Under the overhanging control console of a purge station, two hand openings in the deck give access to the switch, lamp board and touch panel, and each needs a cover that a technician can take off from below. Each opening is 120 mm wide and 76 deep with 10 mm corner radii, and from its centre there are M4 threads in the deck at ±68 sideways. Screw heads lie 47 mm to the front, the lintel's face 50 to the rear and the deck's edge 79 outward; the cover bears only its own weight, in a room at 18 to 28 °C, and with two per station we need 80 a year.

A flat plate does the job, since nothing rests on it. It is laser-cut from 1.5 mm DC01 steel and powder-coated. It weighs about 150 × 88 × 1.5 mm × 7.85 g/cm³ = 155 g, so two screws hold it easily.

The plate is 150 × 88 mm with 6 mm corners. It laps the opening by 15 mm at the ends, where the screws are, and by 6 mm along the long sides. Half its depth is 44 mm, which keeps it 3 mm from the screw heads in front and 6 from the lintel.

The holes are 4.5 mm for M4 screws and lie 7 mm from the plate's ends. The plate is symmetrical, so one pattern fits both openings either way round.

The model, in FreeCAD:

```python
"""Console hatch. Opens the way to the stop switch's nut, the lamp board and the touch panel's clamp."""

import FreeCAD as App
import Part
from FreeCAD import Vector

SHEET = 1.5
CONSOLE_HATCH = (150, 88)
CONSOLE_HATCH_HOLES = [(-68, 0), (68, 0)]
CLEAR = {3: 3.4, 4: 4.5, 5: 5.5, 6: 6.6, 8: 9, 16: 17.5}


def pad(size, z0, z1, radius):
    """A rectangle with round corners, extruded from z0 to z1."""
    length, width = size
    box = Part.makeBox(length, width, z1 - z0, Vector(-length / 2, -width / 2, z0))
    corners = [e for e in box.Edges if e.BoundBox.ZLength > (z1 - z0) / 2]
    return box.makeFillet(radius, corners)


def drill(shape, d, depth, starts):
    holes = [Part.makeCylinder(d / 2, depth, Vector(x, y, 0)) for x, y in starts]
    return shape.cut(holes)


hatch = pad(CONSOLE_HATCH, 0, SHEET, 6)
hatch = drill(hatch, CLEAR[4], SHEET, CONSOLE_HATCH_HOLES)

result = hatch
Part.show(result)
```
